A polyurethane-tyred roller draws paper strips through a test bench. This shaft carries the roller and its belt pulley. Distances run along the axis, from the inner side of the front bearing, in mm.

- Two bearings, 10 x 22 x 6: one from -6 to 0, one from 189.3 to 195.3. Their inner rings are to be a light press fit.
- Roller: bore 12.73, from 23.3 to 59.3, with an M4 set screw at 29.3.
- Pulley: bore 10, from 207.3 to 227.3, belt centred at 213.3, M4 set screw at 223.3. It must slip on and off by hand.
- The shaft is pushed in from the front, through the rear bearing.
- Peak torque 3.2 N m, belt pull 168 N.
- A table plate lies 15.2 above the axis; a guard stands at 232.
- 50 a year.

Roller bore and bearing bore suggest the stock: 12.7 mm bright bar in 303 stainless, left as it is over the middle 189.3 mm. Only the ends are turned, and the steps that remain are the shoulders for the bearings.

Each journal is 10.002 mm in diameter and 7 mm long, for the press fit. Behind the rear one the shaft drops to 9.98 mm. This tail passes through the rear bearing without force, so only the last few millimetres are pressed, and the pulley slips onto it. It ends at 228.3, inside the guard.

Two milled flats, 8 mm long and 1 mm deep, lie under the set screws, so burrs from the screws do not lock the roller or pulley on.

The belt pulls 21 mm outside the rear bearing's middle: 3.5 N m on a 10 mm journal gives 36 MPa in bending. Torque adds 16 MPa of shear.

The model, in CadQuery:

```python
"""Feed shaft, along z from front to rear; the inner side of the front bearing lies on z = 72.7."""

import cadquery as cq

LEAD_IN = 0.5
CHEEK_Y = (72.7, 262)
ROLLER_Y = (96, 108, 132)
FEED_BEARING = (10, 22, 6)  # 6900
JOURNAL_PRESS = 0.002
PULLEY_SLIP = 0.02
SHAFT_D, SHAFT_END = 12.7, 301
BELT_Y = 286

SHAFT_START, JOURNAL_END = CHEEK_Y[0] - FEED_BEARING[2] - 1, CHEEK_Y[1] + FEED_BEARING[2] + 1
JOURNAL_R, TAIL_R = (FEED_BEARING[0] + JOURNAL_PRESS) / 2, (FEED_BEARING[0] - PULLEY_SLIP) / 2
FEED_SHAFT = [(0, SHAFT_START), (JOURNAL_R - LEAD_IN, SHAFT_START), (JOURNAL_R, SHAFT_START + LEAD_IN), (JOURNAL_R, CHEEK_Y[0]), (SHAFT_D / 2, CHEEK_Y[0]),
              (SHAFT_D / 2, CHEEK_Y[1]), (JOURNAL_R, CHEEK_Y[1]), (JOURNAL_R, JOURNAL_END), (TAIL_R, JOURNAL_END + LEAD_IN), (TAIL_R, SHAFT_END - LEAD_IN),
              (TAIL_R - LEAD_IN, SHAFT_END), (0, SHAFT_END)]
SHAFT_FLATS = ((sum(ROLLER_Y[:2]) / 2, SHAFT_D / 2 - 1), (BELT_Y + 10, FEED_BEARING[0] / 2 - 1))  # middle, distance from the axis
FLAT_LENGTH = 8

part = cq.Workplane("XZ").polyline(FEED_SHAFT).close().revolve(360, (0, 0, 0), (0, 1, 0))
for middle, height in SHAFT_FLATS:
    part = part.cut(
        cq.Workplane("XY")
        .box(2 * SHAFT_D, SHAFT_D - height, FLAT_LENGTH, centered=(True, False, True))
        .translate((0, height, middle))
    )

result = part
```
